- Two of these, 74 mm between centres, hold a lidar above a robot cart.
- Foot: stands on a slotted 30 mm rail whose top is 585 mm above ground. A cast bracket holds the outer side with M6, 18 mm up. A plate holds the front with M6, 60 mm up.
- Head: a 7.9 mm plate lies on both tops, each held by an M8 × 25 countersunk screw from above. A tie plate crosses the rear faces, M6, 16 mm below the top.
- The lidar's window starts 13 mm above its foot. It must clear a lamp whose top is 824 mm above ground.
- Lidar and antenna add 112 mm above the plate. The whole cart may be 1,150 mm high.
- The head weighs about 1.3 kg; allow 3 g in any direction.
- Outdoor use, 20 a year.

Two limits frame the length L. The window clears the lamp when 585 + L + 8 + 13 exceeds 824, so L must be over 218 mm. The height limit allows 1,150 − 585 − 8 − 112 = 445 mm. I take 312, which lifts the window's lower edge 94 mm above the lamp.

Fixings come on the outer, front and rear faces, so slotted 30 mm profile in 6063 suits: M6 slot nuts go where they are needed, with no cross holes. It is sawn, anodised, and tapped M8 at the top only, 20 mm deep. The screw uses 25 − 7.9 = 17 mm of that.

At 3 g the head pushes with 38 N, about 365 mm above the foot. Each upright takes 7 N m. With a second moment of about 28,000 mm⁴ that is under 4 MPa, so the stiffness of the foot joint matters more than the profile.

CAD program (build123d, mm):

```python
"""Mast upright."""

from build123d import *

PROFILE, PROFILE_R, SLOT_R = 30, 2, 0.5
SLOT_W, LIP, CAVITY_W, SLOT_DEPTH, SLOT_FLOOR_W = 8.2, 2, 16.5, 9, 9.4
CORE_D, VOID_D, VOID_AT = 6.8, 4.2, 11.6
HALF = PROFILE / 2
MAST_L = 312
MAST_THREAD = 20


def mirrored(right_half):
    """An outline that is symmetric about x = 0."""
    return [*right_half, *((-x, y) for x, y in reversed(right_half))]


def profile_section():
    slope = (CAVITY_W - SLOT_FLOOR_W) / 2
    slot = mirrored([(SLOT_W / 2, HALF + 1), (SLOT_W / 2, HALF - LIP), (CAVITY_W / 2, HALF - LIP), (CAVITY_W / 2, HALF - SLOT_DEPTH + slope), (SLOT_FLOOR_W / 2, HALF - SLOT_DEPTH)])
    with BuildSketch() as section:
        Rectangle(PROFILE, PROFILE)
        with PolarLocations(0, 4):
            Polygon(*reversed(slot), align=None, mode=Mode.SUBTRACT)
        fillet([v for v in section.vertices() if min(abs(v.X), abs(v.Y)) > HALF - 1], PROFILE_R)
        fillet([v for v in section.vertices() if min(abs(v.X), abs(v.Y)) < CAVITY_W / 2 + 1], SLOT_R)
        Circle(CORE_D / 2, mode=Mode.SUBTRACT)
        with GridLocations(2 * VOID_AT, 2 * VOID_AT, 2, 2):
            Circle(VOID_D / 2, mode=Mode.SUBTRACT)
    return section.sketch


with BuildPart() as upright:
    extrude(profile_section(), amount=MAST_L)
    with Locations((0, 0, MAST_L)):
        Hole(4, MAST_THREAD)

result = upright.part
```
